A ball bearing sits flush in the outer face of an aluminium wheel housing, and something has to keep it there. The housing's face is 44 mm wide and reaches 22 mm below the axis. The bearing's outer ring is 28 mm across, and only its outermost 2 mm may be touched. A 16 mm spacer turns with the axle through the middle.

Four M4 screws pass through the housing on a 35 mm circle, at 45° to the vertical, and clamp the gearmotor behind. Their heads, 4 mm high, will sit on your part. The wheel turns 8 mm in front of the housing's face.

Sideways force on the tyre can push the bearing outward with 150 N. The place is close to the floor and gets mop water with chlorine. Each robot has two, so make 20 a year.

The motor's four screws already come through this face, so the cover shares them and needs no fixings of its own. It is a flat plate, laser cut from stainless 304, which stands the mop water.

The wheel allows 8 mm and the screw heads take 4. A 2 mm plate leaves 2 mm of running clearance. Each screw takes 150 / 4 = 38 N, about 4.5 mm from where the ring presses. On a strip some 9 mm wide that gives 38 × 4.5 / 6 = 28 MPa.

The bore is 24 mm. It overlaps the outer ring by 2 mm all round, and clears the turning spacer by 4 mm. The outline is 44 mm square, level with the housing's sides and lower edge, with 6 mm corners. The screw holes are 4.5 mm. Tumbling takes off the burrs.

The part in build123d (millimetres):

```python
"""Bearing cover."""

import math
from build123d import *

MOTOR_PCD = 35
BLOCK_W = 44
COVER_T = 2
COVER_BORE = 24
CLEAR = {2: 2.4, 2.5: 2.9, 3: 3.4, 4: 4.5, 5: 5.5, 6: 6.6, 8: 8.4}
CUT = Mode.SUBTRACT


def polar(r, angle):
    return r * math.cos(math.radians(angle)), r * math.sin(math.radians(angle))


def ring(r, angles):
    return [polar(r, a) for a in angles]


FOUR = (45, 135, 225, 315)


def holes(d, points):
    """Round holes in the sketch that is open."""
    with Locations(*points):
        Circle(d / 2, mode=CUT)


with BuildPart() as cover:
    with BuildSketch():
        RectangleRounded(BLOCK_W, BLOCK_W, 6)
        holes(COVER_BORE, [(0, 0)])
        holes(CLEAR[4], ring(MOTOR_PCD / 2, FOUR))
    extrude(amount=COVER_T)

result = cover.part
```
